Please design the cover that closes the rear of a servo motor and carries its encoder in line with the shaft; 3,000 a year.

Datum is the housing's rear face, z = 0, with z rearward and zero on the axis. The housing is 115 mm square with R19 corners, and bored 104 H7 for 6.5 mm. A recess at the bore's mouth, 108 mm across and 1.15 deep, holds a 1.5 mm O-ring, which the cover's face must squeeze. Four M5 x 80 screws pass through at (±48.5, ±37.5) into threads between z = -66 and -58. The housing has a 3.2 mm dowel hole at (28, -51.5).

The encoder weighs 0.3 kg. Its 58 mm flange must seat at z = 20, and it has a 50 mm spigot, 4 long. Three clamps hold its rim, each with an M3 screw at radius 33.2, at 8, 128 and 248 degrees. An 18 mm coupling turns inside, up to z = 14. The joint at the encoder must keep oil mist out, at up to 95 °C.

The encoder's shaft has to follow the motor's, so the two centring fits matter most: a spigot 0.02 mm under 104 toward the housing, and a 50 mm bore for the encoder. The rest is a light shell with a wall of about 4 mm. Die casting in A380 suits it, since hollows, bosses and screw sinks come from the die.

- The screw heads seat at z = 11.5. An M5 x 80 then reaches z = -68.5 and fills the whole 8 mm of thread.
- The corners are cored out beside the screws, to avoid thick metal.
- A raised pad, 80 mm across, is the only part of the back that is faced, at z = 20.
- A recess 1.15 deep at the mouth of the 50 mm bore squeezes a 1.5 mm O-ring by 23%.
- Three bosses on the inside give the M3 threads 7.5 mm of depth.
- The cover holds the dowel, in a 3 mm hole.

The part in build123d (millimetres):

```python
"""Rear cover."""

import math
from build123d import *

BODY, BODY_R = 115, 19
COVER_L = 20
STOCK = 0.5  # on the machined faces of castings
DRAFT, CORE_DRAFT = 1, 2
LEAD = 0.5  # lead-in chamfers
PILOT_PLAY = 0.02  # off the spigot's diameter, H7/g6: it centres the encoder on the shaft
CLEAR = {2: 2.4, 2.5: 2.9, 3: 3.4, 4: 4.5, 5: 5.5, 6: 6.6, 8: 9}  # clearance holes
PITCH = {2: 0.4, 2.5: 0.45, 3: 0.5, 4: 0.7, 5: 0.8, 6: 1, 8: 1.25, 12: 1.75}
CORNERS = [(1, 1), (-1, 1), (-1, -1), (1, -1)]
PILOT_D = 104
GLAND_DEPTH = 1.15
GLAND_WIDTH = 2
SEAL_LAND_R = 54.5  # the joint face is whole up to here, over the housing's O-ring, and cored out beyond
COVER_SCREW_AT = [(48.5 * a, 37.5 * b) for a, b in CORNERS]
DOWEL_AT, DOWEL_D, DOWEL_GRIP = (28, -51.5), 3, 4  # clocks the cover on the housing
RIB_W = 4.5
FACE_RIM = 2.5
PILOT_BORE_R = 49.5
COVER_PILOT_L, COVER_WALL, COVER_EDGE_R, COVER_PAD_D = 6, 4, 1.5, 80
COVER_SEAT_Z, COVER_SINK_D, COVER_BOSS_R = 11.5, 9.5, 7
COVER_ROOM_R, COVER_VOID_DEPTH = 49.8, 14
CLAMP_R, CLAMP_ANGLE, CLAMP_BOSS_D, CLAMP_BOSS_Z = 33.2, 8, 8, 9
CLAMP_THREAD_L, CLAMP_DRILL_L = 7.5, 9
ENCODER_SPIGOT = 50


def tan(degrees):
    return math.tan(math.radians(degrees))


def polar(r, degrees):
    return r * math.cos(math.radians(degrees)), r * math.sin(math.radians(degrees))


def section(points, plane=Plane.XZ):
    """A closed outline on an upright plane; a third number rounds that corner."""
    with BuildSketch(plane) as sketch:
        with BuildLine():
            Polyline(*[p[:2] for p in points], close=True)
        make_face()
        for p in points:
            if len(p) > 2:
                fillet(sketch.vertices().sort_by_distance((p[0], p[1], 0))[0], p[2])
    return sketch.sketch


def round_off(radius):
    """Rounds all the corners of the pockets being sketched; what is narrower than two radii drops out."""
    pockets = [offset(offset(face, -radius, mode=Mode.PRIVATE), radius, mode=Mode.PRIVATE) for face in faces() if face.area > 8 * radius**2]
    add(pockets, mode=Mode.REPLACE)


def bore_holes(plane, points, d, depth, point=None):
    """Holes into the part being built, down from the plane; point is the drill's angle in a blind hole."""
    tip = d / 2 / tan(point / 2) if point else 0
    for p in points:
        at = Plane(plane.from_local_coords((*p, 0)), x_dir=plane.x_dir, z_dir=plane.z_dir)
        side = Plane(at.origin, x_dir=at.x_dir, z_dir=-at.y_dir)
        revolve(section([(0, 0), (d / 2, 0), (d / 2, -depth), (0, -depth - tip)], side), Axis(at.origin, at.z_dir), mode=Mode.SUBTRACT)


def tapped_holes(plane, points, d, thread, drilled):
    bore_holes(plane, points, d, thread)
    bore_holes(plane, points, d - PITCH[d], drilled, 140)


def facing_front(z):
    """The plane at z seen from the front; y stays up, so x is reversed."""
    return Plane(origin=(0, 0, z), x_dir=(-1, 0, 0), z_dir=(0, 0, -1))


def from_front(points):
    return [(-x, y) for x, y in points]


CLAMPS = [polar(CLAMP_R, CLAMP_ANGLE + 120 * k) for k in range(3)]


def spigot_cut(face, way, d, length, inner, play=PILOT_PLAY):
    """What the lathe takes off a joint face and its spigot, as (radius, z); way is +1 if the spigot points to the rear."""
    r, top = (d - play) / 2, face + way * length
    return [(inner, top), (r - LEAD, top), (r, top - way * LEAD), (r, face), (BODY, face), (BODY, top + way), (inner, top + way)]


def rim_voids(radius, bosses=False):
    """What is cored out of the corners of a square rim."""
    with BuildSketch() as voids:
        RectangleRounded(BODY - 2 * FACE_RIM, BODY - 2 * FACE_RIM, BODY_R - FACE_RIM)
        Circle(SEAL_LAND_R, mode=Mode.SUBTRACT)
        with PolarLocations(BODY / 2, 4):
            Rectangle(BODY_R, RIB_W, mode=Mode.SUBTRACT)
        if bosses:
            with Locations(DOWEL_AT):
                Circle(1.5 * DOWEL_D, mode=Mode.SUBTRACT)
            with Locations(COVER_SCREW_AT):
                Circle(COVER_BOSS_R, mode=Mode.SUBTRACT)
        round_off(radius)
    return voids.sketch


COVER_BORE = [(ENCODER_SPIGOT / 2 + GLAND_WIDTH, COVER_L), (ENCODER_SPIGOT / 2 + GLAND_WIDTH, COVER_L - GLAND_DEPTH), (ENCODER_SPIGOT / 2 + 0.3, COVER_L - GLAND_DEPTH),
              (ENCODER_SPIGOT / 2, COVER_L - GLAND_DEPTH - 0.3), (ENCODER_SPIGOT / 2, COVER_L - COVER_WALL - 1.5)]


def rear_cover_casting():
    front, back = -STOCK, COVER_L - STOCK
    floor = back - COVER_WALL
    with BuildPart() as casting:
        with BuildSketch(Plane.XY.offset(front)):
            RectangleRounded(BODY, BODY, BODY_R)
        extrude(amount=back - front, taper=DRAFT)
        fillet(casting.edges().group_by(Axis.Z)[-1], COVER_EDGE_R)
        with BuildSketch(Plane.XY.offset(back)):  # seat of the encoder
            Circle(COVER_PAD_D / 2)
        extrude(amount=2 * STOCK, taper=10)
        with BuildSketch(Plane.XY.offset(front)):
            Circle(PILOT_D / 2 + STOCK)
        extrude(amount=-COVER_PILOT_L, taper=CORE_DRAFT)
        room = [(0, front - COVER_PILOT_L), (COVER_ROOM_R, front - COVER_PILOT_L), (COVER_ROOM_R - 0.7, floor, 1.5), (ENCODER_SPIGOT / 2 - 0.3, floor), (ENCODER_SPIGOT / 2 - 0.6, COVER_L + STOCK), (0, COVER_L + STOCK)]
        revolve(section(room), Axis.Z, mode=Mode.SUBTRACT)
        with BuildSketch(Plane.XY.offset(floor)):
            with Locations(CLAMPS):
                Circle(CLAMP_BOSS_D / 2 + 0.3)
        extrude(amount=CLAMP_BOSS_Z - floor, taper=CORE_DRAFT + 1)
        with BuildSketch(Plane.XY.offset(front)):  # the corners are cored out beside the screws
            add(rim_voids(1.9, bosses=True))
        extrude(amount=COVER_VOID_DEPTH - front, taper=CORE_DRAFT, mode=Mode.SUBTRACT)
        with BuildSketch(Plane.XY.offset(front)):
            with Locations(COVER_SCREW_AT):
                Circle(CLEAR[5] / 2 - 0.25)
        extrude(amount=COVER_SEAT_Z - 2 - front, taper=CORE_DRAFT + 1, mode=Mode.SUBTRACT)
        with BuildSketch(Plane.XY.offset(back)):
            with Locations(COVER_SCREW_AT):
                Circle(COVER_SINK_D / 2 + 0.4)
        extrude(amount=COVER_SEAT_Z - back, taper=CORE_DRAFT + 1, mode=Mode.SUBTRACT)
    return casting.part


with BuildPart() as cover:
    add(rear_cover_casting())
    revolve(section(spigot_cut(0, -1, PILOT_D, COVER_PILOT_L, PILOT_BORE_R - 2)), Axis.Z, mode=Mode.SUBTRACT)
    revolve(section([(0, COVER_L + 1), (COVER_PAD_D / 2 + 1, COVER_L + 1), (COVER_PAD_D / 2 + 1, COVER_L), *COVER_BORE, (0, COVER_BORE[-1][1])]), Axis.Z, mode=Mode.SUBTRACT)
    bore_holes(Plane.XY.offset(COVER_SEAT_Z), COVER_SCREW_AT, CLEAR[5], COVER_SEAT_Z)
    tapped_holes(Plane.XY.offset(COVER_L), CLAMPS, 3, CLAMP_THREAD_L, CLAMP_DRILL_L)
    bore_holes(facing_front(0), from_front([DOWEL_AT]), DOWEL_D, DOWEL_GRIP + 1, 140)

result = cover.part
```
